This part carries a slide-out wok over its induction coil; 800 a year. Datum: the wok's axis, which falls 3° toward the front; y from the upright front panel.

The wok has 83 mm outside radius, sides flared 12°, weighs 6 kg full and reaches 250 °C. It slides on two ceramic strips, 6 × 3 × 200 mm, 30° to either side of the bottom. Pins on its flanks reach x ±94 at z 12 and run the full length.

The coil's inside radius is 92 mm, and cooling air must pass between coil and cradle. A shield screws on at z −107, y 15 and 214. Two 12 mm probes touch the wok at ±56°, y 115. Steel guides screw on top at z 58, x ±110.5, y 48 and 200. Shield and guides take 4.2 × 13 mm tapping screws. The rear wall, at y 264, takes M4 screws at x ±110, z 25. The front fills a panel opening of 96.2 mm radius, with sides flared 9° up to z 19.4. Spills must run out forward.

Metal here would heat in the coil's field, so the cradle is plastic. Glass-filled PPS should stand the heat beside the wok, which a test must confirm, and 800 a year justify a mould.

The bottom has 85 mm inside radius, 2 mm clear of the wok, and a 3.5 mm wall. That leaves 3.5 mm of air to the coil, which rests on four narrow ribs. The strips sit in pockets with 2.5 mm of wall under them.

At z 4 the walls step out to x 97.5, which gives the flank pins over 3 mm, and over 1.5 at the mouth. Filled PPS cracks at sharp corners, so the long ones of the walls have 2 mm radius inside and up to 5.5 outside. The strips' pockets and the ribs' feet along the wall have 0.5 mm radius. With it, a pocket 6.2 mm wide would be flat over only 5.5 mm, and the 6 mm strips would stand on the radii; the pockets are therefore 7 mm wide, with 6.3 mm flat. Silicone cement holds the strips in the middle and fills the gaps round them, so that no spill stays there. The feet of the screw bosses, screw ears and front flange, the ribs' ends under the step, and the mouth's two inside corners at z 4, are sharp in the model: a note on the mould drawing must call for 0.5 mm radius there too, for which the mould maker only rounds an outside edge of the steel. The mouth is bevelled to lead the wok in, and the front flange has 96 mm radius.

The flared sides and tapered bosses release from the mould. A slide forms the rear face with its screw ears. The slanted probe holes are drilled afterwards.

CAD program (CadQuery, mm):

```python
"""Cradle."""

from math import cos, dist, radians, sin, tan
import cadquery as cq

CLEAR = {3: 3.4, 4: 4.5, 5: 5.5, 6: 6.6, 8: 9}  # clearance holes by thread
HALF = 251
TILT = 3
WOK_R = 83
FLARE = 12
BULKHEAD_Y = 264
LINER_R, LINER_FLARE, LINER_TOP, LINER_YS, LINER_BEVEL = 96, 9, 19, (0.3, 4.3), 3.5
CRADLE_R, CRADLE_T, CRADLE_TOP, CRADLE_X, CRADLE_RIM_T, CRADLE_FROM = 85, 3.5, 58, 117, 3, 2.5
CRADLE_FILLET = 2  # inside its long corners; their outsides have one wall more
CORNER_R, RUNNER_SEAT = 0.5, 7  # radius of the runners' seats and the ribs' feet, and the seats' width; the mould maker rounds all other feet alike
CHANNEL_Z, CHANNEL_XS, GATEWAY_XS = 4, (97.5, 101.2), (95.5, 96)  # room for the guide pins: floor, wall at foot and top, the same in the liner
GUIDE_SCREWS = [(110.5, y) for y in (48, 200)]
EARS, EAR_T = [(-110, 25), (110, 25)], 4
RIB_YS, RUNNER, RUNNER_FROM, RUNNER_ANGLE = (40, 75, 160, 190), (6, 200, 3), 9, 30
COIL_R = 92
GLUE = 0.1
SHIELD_Z = -107
SHIELD_YS = (15, 214)
PROBE_Y = 115
PROBE_ANGLE = 56
PROBE_D = 12
PROBE_L = 6.5


def polar(r, angle):
    return r * cos(radians(angle)), r * sin(radians(angle))


def across(y):
    """The plane at y, square to the wok's axis, as seen from the front."""
    return cq.Plane.named("XZ", origin=(0, y, 0))


def wall(*corners):
    """A block over the whole width, from its corners (y, z)."""
    return cq.Workplane("YZ", origin=(-HALF, 0, 0)).polyline(corners).close().extrude(2 * HALF)


def box(x0, x1, y0, y1):
    return (x0, y0), (x1, y0), (x1, y1), (x0, y1)


def half_width(r, flare, z):
    return r / cos(radians(flare)) + z * tan(radians(flare))


def u_outline(plane, r, flare, top):
    """A round bottom with flared sides."""
    (x, z), rim = polar(r, -flare), half_width(r, flare, top)
    return cq.Workplane(plane).moveTo(-x, z).threePointArc((0, -r), (x, z)).lineTo(rim, top).lineTo(-rim, top).close()


def both_sides(*corners):
    return *corners, *[(-x, z) for x, z in corners[::-1]]


def upright(y, z):
    """In a wok's frame: the point at height z of the upright plane at y."""
    return (y + z * sin(radians(TILT))) / cos(radians(TILT)), z


CRADLE_NOSE = [upright(LINER_YS[0], -130), upright(LINER_YS[0], LINER_TOP), upright(CRADLE_FROM, LINER_TOP), upright(CRADLE_FROM, CRADLE_TOP + 1)]  # y, z
LINER_BACK = [upright(LINER_YS[1], -130), (4.9, CHANNEL_Z - CRADLE_T / 2), (4.6, LINER_TOP)]


def rounded(plane, wire, corners):
    """A flat outline with its corners (x, y, radius) rounded, laid on the plane."""
    face = cq.Face.makeFromWires(wire)
    for x, y, radius in corners:
        if radius:
            face = face.fillet2D(radius, [v for v in face.Vertices() if dist((v.X, v.Y), (x, y)) < 0.01])
    return cq.Workplane(plane).add(face.moved(plane.location))


def cradle_section(y, corners, r=None):
    """Through the corners (x, z, radius) of the right side and their mirror images; with r, over a round bottom."""
    points = both_sides(*[corner[:2] for corner in corners])
    if r:
        x, z = polar(r, -FLARE)
        outline = cq.Workplane("XY").moveTo(-x, z).threePointArc((0, -r), (x, z))
    else:
        outline = cq.Workplane("XY").moveTo(*points[-1])
    for point in points:
        outline = outline.lineTo(*point)
    return rounded(across(y), outline.close().val(), [(s * x, z, radius) for x, z, radius in corners for s in (-1, 1)])


def rib_section(y, side):
    """A rib's profile where the round bottom ends, on the left (-1) or right (1); its feet are rounded into the wall."""
    foot, tip = CRADLE_R + CRADLE_T - 0.02, COIL_R - GLUE  # the foot lies a hair inside the wall, so that they join cleanly
    turn = radians(side * (FLARE - 90))
    plane = cq.Plane(origin=(0, 0, 0), xDir=(0, 1, 0), normal=(cos(turn), 0, -sin(turn)))
    points = [(y - 3, 1 - foot), (y - 3, -foot), (y - 1.5, -foot), (y - 0.9, -tip), (y + 0.9, -tip), (y + 1.5, -foot), (y + 3, -foot), (y + 3, 1 - foot)]
    wire = cq.Wire.makePolygon([cq.Vector(*p) for p in points], close=True)
    return rounded(plane, wire, [(y - 1.5, -foot, CORNER_R), (y + 1.5, -foot, CORNER_R)])


def cradle_moulding():
    outer, under, (foot, head) = CRADLE_R + CRADLE_T, CRADLE_TOP - CRADLE_RIM_T, CHANNEL_XS
    step, knee = CHANNEL_Z - CRADLE_T, CRADLE_FILLET + CRADLE_T
    outside = [(half_width(outer, FLARE, step), step, CRADLE_FILLET), (foot + CRADLE_T, step, knee), (head + CRADLE_T, under, CRADLE_FILLET), (CRADLE_X, under, 0), (CRADLE_X, CRADLE_TOP, 0)]
    inside = [(foot, CHANNEL_Z, CRADLE_FILLET), (head, CRADLE_TOP, CRADLE_FILLET + CRADLE_RIM_T), (CRADLE_X, CRADLE_TOP, 0), (CRADLE_X, CRADLE_TOP + 1, 0)]
    gateway = [(half_width(CRADLE_R, FLARE, CHANNEL_Z), CHANNEL_Z, knee), (GATEWAY_XS[0], CHANNEL_Z, 0), (GATEWAY_XS[1], LINER_TOP + 1, 0)]

    liner = u_outline(across(-10), LINER_R, LINER_FLARE, LINER_TOP).extrude(-20)
    liner = liner.cut(wall(*LINER_BACK, (20, LINER_TOP), (20, -130)))

    channel = cradle_section(0, inside).extrude(-BULKHEAD_Y)
    channel = channel.cut(wall((0, LINER_BACK[1][1]), *LINER_BACK[1:], (0, LINER_TOP)))
    channel = channel.union(cradle_section(-10, gateway, CRADLE_R).extrude(-BULKHEAD_Y - 10))

    cradle = cradle_section(-10, outside, outer).extrude(-BULKHEAD_Y - 10)
    cradle = cradle.cut(wall((0, 0), (CRADLE_NOSE[2][0] + 0.5, 0), CRADLE_NOSE[2], (0, LINER_TOP)))
    cradle = cradle.union(liner)

    ears = [
        cq.Wire.makePolygon([cq.Vector(x, y, z) for x, y in box(-half, half, BULKHEAD_Y - thick, BULKHEAD_Y)], close=True)
        for z, half, thick in ((under, CRADLE_X, EAR_T + 0.2), (EARS[0][1] - 8, CRADLE_X - 0.6, EAR_T - 0.2))
    ]
    cradle = cradle.union(cq.Workplane(obj=cq.Solid.makeLoft(ears)))

    for y in RIB_YS:  # ribs that carry the coil and leave air ways
        cradle = cradle.union(rib_section(y, -1).revolve(180 - 2 * FLARE, (0, 0, 0), (-1, 0, 0)))
        for s in (-1, 1):  # up the flared sides and into the step
            cradle = cradle.union(rib_section(y, s).extrude(s * 22))

    shield_screws = [(0, y) for y in SHIELD_YS]
    guide_screws = [(s * x, y) for x, y in GUIDE_SCREWS for s in (-1, 1)]
    for points, low, high in ((shield_screws, SHIELD_Z, -CRADLE_R - 1), (guide_screws, CRADLE_TOP - 15.5, under + 1)):  # screw bosses
        cradle = cradle.union(cq.Workplane("XY", origin=(0, 0, low)).pushPoints(points).circle(4.2).extrude(high - low, taper=-1))

    cradle = cradle.cut(channel)

    c, s = polar(1, TILT)
    bevel = []
    for y in (-1, LINER_BEVEL + 1):
        d = LINER_YS[0] + y
        plane = cq.Plane(origin=(0, d * c, -d * s), xDir=(1, 0, 0), normal=(0, -c, s))
        bevel.append(u_outline(plane, CRADLE_R + LINER_BEVEL - y, FLARE, LINER_TOP).val())
    cradle = cradle.cut(cq.Workplane(obj=cq.Solid.makeLoft(bevel, True)))  # leads the wok in

    wide, long, thick = RUNNER
    c, s = polar(1, RUNNER_ANGLE)
    low, high, open_ = [
        (x * c - (z - WOK_R) * s, x * s + (z - WOK_R) * c)
        for x, z in ((-RUNNER_SEAT / 2, -thick), (RUNNER_SEAT / 2, -thick), (-wide / 2 - 1, 0))
    ]
    seat = (  # seats of the runners, with room for the radius at their ends
        cq.Workplane(across(RUNNER_FROM + long + 1))
        .polyline([low, high, (high[0], high[1] + thick), open_])
        .close()
        .extrude(long + 2)
        .edges()
        .fillet(CORNER_R)
    )
    cradle = cradle.cut(seat).cut(seat.mirror("YZ"))

    cradle = cradle.cut(wall(*CRADLE_NOSE, (-20, CRADLE_TOP + 1), (-20, -130)))
    cradle = cradle.cut(cq.Workplane(across(BULKHEAD_Y)).pushPoints(EARS).circle(CLEAR[4] / 2).extrude(1.5 * EAR_T, both=True))
    for x, y in shield_screws:  # cored with draft
        cradle = cradle.cut(cq.Workplane(obj=cq.Solid.makeCone(1.75, 1.57, -SHIELD_Z - outer, cq.Vector(x, y, SHIELD_Z))))
    for x, y in guide_screws:
        cradle = cradle.cut(cq.Workplane(obj=cq.Solid.makeCone(1.57, 1.7, 13, cq.Vector(x, y, CRADLE_TOP - 13))))
    return cradle


probe = cq.Workplane("XY", origin=(0, PROBE_Y, -CRADLE_R)).cylinder(2 * PROBE_L, PROBE_D / 2 + 0.05)

result = cradle_moulding()
for s in (-1, 1):
    result = result.cut(probe.rotate((0, 0, 0), (0, 1, 0), s * PROBE_ANGLE))
```
